- Spacer between a suction foot and the steel floor of a tabletop bust. It sets the floor's height, so that a fitting under the floor clears the table.
- Datum: top of the foot's neck, on the stud's axis.
- Foot: neck 12.5 mm across, with an M4 stud that rises 12 mm; the cup below is 27 mm wide.
- Floor: its underside must lie 2.5 mm above the datum. It is 2.5 mm thick, with a 4.5 mm hole.
- A lock nut above the floor clamps all three together.
- Up to 35 N on one foot when somebody leans on the bust.
- Should not show beyond the cup. 600 a year, indoors.

The gap fixes the thickness at 2.5 mm. What remains is to carry the clamp and stay out of sight.

The pad is a plain disc of 18 mm diameter with a 4.5 mm hole. It covers the 12.5 mm neck with 2.75 mm to spare all round and stays well inside the 27 mm cup.

It is printed in PLA, lying flat. It is printed solid, because the lock nut squeezes it and a hollow filling would give way. The foot's 35 N is small: over the neck's ring of 107 mm² it makes 0.3 MPa. A 0.5 mm chamfer breaks the lower edge.

The part in CadQuery (millimetres):

```python
"""Foot pad."""

import cadquery as cq

BASE_Z = 13
PLATE_T = 2.5
PLATE_Z = BASE_Z - PLATE_T
FOOT_H = 8
PAD_D = 18
M4_CLEAR = 4.5

result = (
    cq.Workplane("XY")
    .circle(PAD_D / 2)
    .extrude(PLATE_Z - FOOT_H)
    .faces("<Z")
    .chamfer(0.5)
    .faces(">Z")
    .workplane(origin=(0, 0, 0))
    .hole(M4_CLEAR)
)
```
